Please design the tray that holds a drone's battery on top of its plastic tank. Datum is the middle of four M5 inserts in the tank, at 25 mm to each side and 90 mm to front and rear. Their flanges stand 2 mm above the tank, and moulding shrinkage scatters their distances by up to 2.3 mm. The hollow in the tank is 166 mm wide.

The pack is 150 wide, 234 long and 106 high, and weighs 6.1 kg, or about 230 N at full thrust with the tank empty. It slides in from the rear on two bought strips, 15 × 220 × 4 mm, glued down 55 mm to either side, until it meets a rod 120.4 mm ahead of the datum. There are 8 mm of headroom over it. Two straps, 25 × 1.2 mm, go round pack and tray 50 mm before and behind the datum. It must not slide back out in a climb, even with a loose strap. 400 a year.

At 400 a year a tray of 2 mm 5052-H32 sheet, laser-cut with three lips bent up, needs no tooling of its own.

The side lips stand 153 mm apart, which gives the pack 1.5 mm on each side, and 14 mm high, so they overlap it by 8 mm above the strips. Outside, the tray is 157 mm wide and leaves room in the hollow for the straps, which pass beneath it in the 2 mm gap that the inserts' flanges make.

The rear lip is what keeps the pack in. It stands 4 mm above the strips: the pack is lifted over it, within the 8 mm of headroom, and drops behind with 0.9 mm to spare. The front is open, since the rod stops the pack there.

The screw holes are 7.5 mm for M5, under flanged heads, and take up the inserts' scatter; the tray is set at the right distance from the rod before they are tightened. A window of 64 × 140 mm saves about 48 g.

CAD program (CadQuery, mm):

```python
"""Battery tray."""

import cadquery as cq

TRAY_NUTS = [(x, y) for x in (-25, 25) for y in (-90, 90)]
TANK_SCREW_HOLE = 7.5  # under flanged heads: room for the scatter of the tank's shrinkage
TRAY = (157, 225)
TRAY_T = 2
TRAY_R = 2
TRAY_LIP = 14
TRAY_STOP = (120, 10)  # the pack slides in over this rear lip, and drops behind it


def bent_strip(plane, start, end, height, width):
    """Sheet of one thickness, flat from start and bent up at end."""
    outer = TRAY_R + TRAY_T
    return (
        cq.Workplane(plane)
        .moveTo(start, 0)
        .lineTo(end - outer, 0)
        .tangentArcPoint((outer, outer))
        .lineTo(end, height)
        .lineTo(end - TRAY_T, height)
        .lineTo(end - TRAY_T, outer)
        .tangentArcPoint((-TRAY_R, -TRAY_R))
        .lineTo(start, TRAY_T)
        .close()
        .extrude(width / 2, both=True)
    )


TRAY_WINDOW = (64, 140)

tray = bent_strip("XZ", 0, TRAY[0] / 2, TRAY_LIP, TRAY[1]).mirror("YZ", union=True)

rear = TRAY[1] / 2 + TRAY_R + TRAY_T / 2
stop = bent_strip("YZ", rear - TRAY_LIP, rear + TRAY_T / 2, TRAY_STOP[1], TRAY_STOP[0])

window = cq.Workplane("XY").rect(*TRAY_WINDOW).extrude(TRAY_T).edges("|Z").fillet(10)
holes = cq.Workplane("XY").pushPoints(TRAY_NUTS).circle(TANK_SCREW_HOLE / 2).extrude(TRAY_T)

result = tray.union(stop).cut(window).cut(holes)
```
